- Connects a lift's push tube to the plate that carries a camera gimbal.
- Datum: underside of the plate, on the lift's axis, downwards positive.
- Push tube: stainless, 22 mm outside, 18 mm inside; its upper end is at 16 mm. It must be removable and held against pulling out.
- Plate: 12 mm thick, with a 10 mm hole. One 3/8-16 UNC × 1 1/4 inch socket screw comes up through this piece and the plate into the gimbal's grip. Its head is 14.3 mm across and 9.5 mm long, and its seat must be at 8 mm.
- Three guide rods, 12 mm across, stand on a 56 mm radius.
- A sign's lid comes to 106 mm below the plate; keep at least 65 mm free for fingers.
- Load: 800 N upward at the lift's peak.
- 20 a year, indoors.

All the interfaces share one axis, so this is a turned piece, in 6061-T6. It is 30 mm long, which leaves 76 mm above the sign's lid.

From below, a 22.25 mm bore takes the tube for 14 mm, up to a shoulder. The lift's push goes through the tube's end: 800 N on 126 mm² is 6.4 MPa, so no screw carries it. Above the shoulder a 16 mm bore makes room for the screw's head, which seats on an 8 mm floor with a 10 mm hole. The head reaches 1.5 mm into the tube and clears its 18 mm bore.

Two M5 set screws on opposite sides keep the tube from pulling out. They set the 40 mm outside: the wall there is 8.9 mm, deep enough to hide an 8 mm set screw. The upper 10 mm is necked to 26 mm.

The model, in FreeCAD:

```python
"""Rod coupling. Z runs up from its lower end, so the plate's underside is at z = 30; PISTON_TOP, CAGE_Z (that underside) and COUPLING_Z (the lower end) are heights above the ground."""

import FreeCAD as App
import Part
from FreeCAD import Vector

RIGHT = Vector(1, 0, 0)
LEFT = Vector(-1, 0, 0)
LEAD_IN = 0.5
TUBE_PLAY = 0.25
PISTON_D = 22
PISTON_TOP = 1077
CAGE_Z = 1093
COUPLING_D, COUPLING_Z, COUPLING_H, COUPLING_FLOOR = 40, 1063, 20, 8  # with the lift down, the sign's lid is 106 below the plate and 76 below this piece


def turned(*profile):
    """Revolves (diameter, z) corners about Z; a third number chamfers that corner."""
    corners = [Vector(corner[0] / 2, 0, corner[1]) for corner in profile]
    points = []
    for k, corner in enumerate(profile):
        here = corners[k]
        near = [corners[j % len(corners)] for j in (k - 1, k + 1)]
        points += [here + (n - here).normalize() * corner[2] for n in near] if len(corner) > 2 else [here]
    face = Part.Face(Part.makePolygon(points + points[:1]))
    return Part.makeSolid(face.revolve(Vector(0, 0, 0), Vector(0, 0, 1), 360).Shells[0])


def drill(shape, way, mouths, d, depth):
    """Holes from mouths on a face that looks along way."""
    return shape.cut([Part.makeCylinder(d / 2, depth, mouth, way * -1) for mouth in mouths])


top, seat, floor = CAGE_Z - COUPLING_Z, PISTON_TOP - COUPLING_Z, CAGE_Z - COUPLING_Z - COUPLING_FLOOR
coupling = turned((PISTON_D + TUBE_PLAY, 0, LEAD_IN), (COUPLING_D, 0, 1), (COUPLING_D, COUPLING_H, 1), (26, COUPLING_H), (26, top, LEAD_IN), (10, top, LEAD_IN), (10, floor), (16, floor), (16, seat), (PISTON_D + TUBE_PLAY, seat))
for way in (LEFT, RIGHT):
    coupling = drill(coupling, way, [Vector(way.x * COUPLING_D / 2, 0, seat / 2)], 5, 12)

result = coupling
Part.show(result)
```
